- Function: fills a 3 mm hinge dowel between rails and a spoke, so that the spoke keeps its plane. The model also rolls on these pieces.
- Main row, measured from the inner face of the front rail: the next rail is at 67.3 mm. A spoke 3 mm thick has its front face at 0.65 mm plus a multiple of 7 mm, from 0 to 9 times, depending on the hinge. On two hinges no spoke is in this row. A 0.2 mm shim lies on each side of a spoke in this row, and 0.8 to 0.9 mm of the row stays open, because the rings swell in damp air.
- Outside the main row, two rails stand 3.7 mm apart and need 0.2 mm of play.
- Rails reach 2.5 mm from the dowel's axis, and the spoke's eye 2.7 mm. Neither may stand out beyond this piece.
- Crank bosses pass 5.2 mm from the axis.
- Load: the model's weight and a 10 N hand. About 2,400 a year, with no tooling.

Sleeves cut to length would need ten lengths for the main row alone. The spokes step by 7 mm, so a ring of half that, 3.5 mm, serves every row from one pattern: two rings a step, which makes 18 in a row with a spoke, and 19 in a row without a spoke. With a spoke that leaves 1.3 mm, of which the two shims take 0.4 mm. The other 0.9 mm, or 0.8 mm without a spoke, is the room to swell. The same ring fits the 3.7 mm between two rails and leaves the 0.2 mm of play.

I laser-cut it from 3.5 mm plywood. It is light, the rings nest closely on a sheet, and a row that comes out long can be sanded.

The outside is 6 mm. That stands 0.5 mm beyond the rails and 0.3 mm beyond the spoke's eye, but only while all of them are centred on the dowel. Under load the dowel sinks 0.1 mm in the rings and the spoke's eye 0.1 mm on the dowel, which leaves the eye 0.1 mm clear of the table. With rings of 5.5 mm it could stand out 0.15 mm beyond them and brush the table. The crank bosses pass with about 2.2 mm to spare. The 3.2 mm bore slides on the dowel and leaves a wall of 1.4 mm.

The model, in CadQuery:

```python
"""Spacer ring. Slides on the dowel. Packed face to face from rail to spoke, the rings keep the spoke in its plane."""

import cadquery as cq

SHEET = 3
DOWEL_D = 3
RUN_FIT = 0.2                   # on the diameter of the dowel
EYE_HOLE = DOWEL_D + RUN_FIT
RING_D = 6                      # keeps the spoke's eye off the table when the play at both bores is taken up
SIDE_PLAY = 0.4                 # of a spoke along its crank pin, which has a flange at each end; at half of this it cocks and binds
FLANGE_THICK = 0.25
GLUE_LINE = 0.05                # between a flange and the crank's sheet; it grows by what that sheet lacks in thickness
JOURNAL_LONG = FLANGE_THICK + (SHEET + SIDE_PLAY) / 2  # half a crank pin, with its flange
THROW_PITCH = SHEET + 2 * (GLUE_LINE + JOURNAL_LONG)  # from one spoke's plane to the next: a sheet of the crank, two glue lines and a crank pin
RING_THICK = THROW_PITCH / 2    # two spacer rings from one spoke's plane to the next
bore = EYE_HOLE
thick = RING_THICK

washer = cq.Workplane("XY").circle(RING_D / 2).circle(bore / 2).extrude(thick)

result = washer
```
